Two lift cylinders raise the moving frame of a truck's mast by pushing under this cross piece, and 40 are needed a year. Measured from the mast's centre and from the rear faces of its two upright channels, the 45 mm plungers stand 230 mm to each side and 98 mm behind, each held by an M16 screw from above and pushing with up to 25.4 kN. The channels' rear flanges lie from 203 to 258 mm out, a 10 mm gusset below runs inward from each to 170 mm, and chain wheels turn 18 mm under the piece's lower face.

The plungers push 98 mm behind the channels, so the piece is a short cantilever on each side: 25.4 kN x 98 mm = 2.5 kN m. If only the 88 mm over channel and gusset carry it, a 40 mm plate sees 106 MPa. At 25 mm it would be 272 MPa on every full-pressure lift, too much beside a weld.

S355 plate is plasma cut to 516 x 135 mm. The width matches the outer faces of the channels, and the depth leaves 37 mm behind the plungers' centres. The front edge is straight, to butt on the channels, and the rear corners have 25 mm radii.

Two drilled 17.5 mm holes take the M16 screws. These only locate the plungers, since the thrust goes straight into the underside.

CAD program (CadQuery, mm):

```python
"""Mast head. x = 0 is the mast's centre, y = 520 the channels' rear faces, with y pointing backward, and z = 0 the underside."""

import cadquery as cq

SIDE = (1, -1)
CHANNEL = (120, 55, 15)
MAST_Y = 460
MAST_BACK = MAST_Y + CHANNEL[0] / 2
INNER_X = 258
HEAD = (2 * INNER_X, 135, 40)
RAM_X = 230
RAM_Y = 618
M16_CLEAR = 17.5

w, depth, t = HEAD
result = (
    cq.Workplane("XY", origin=(0, MAST_BACK, 0))
    .box(w, depth, t, centered=(True, False, False))
    .edges("|Z and >Y")
    .fillet(25)
    .faces(">Z")
    .workplane(origin=(0, 0, 0))
    .pushPoints([(s * RAM_X, RAM_Y) for s in SIDE])
    .hole(M16_CLEAR)
)
```
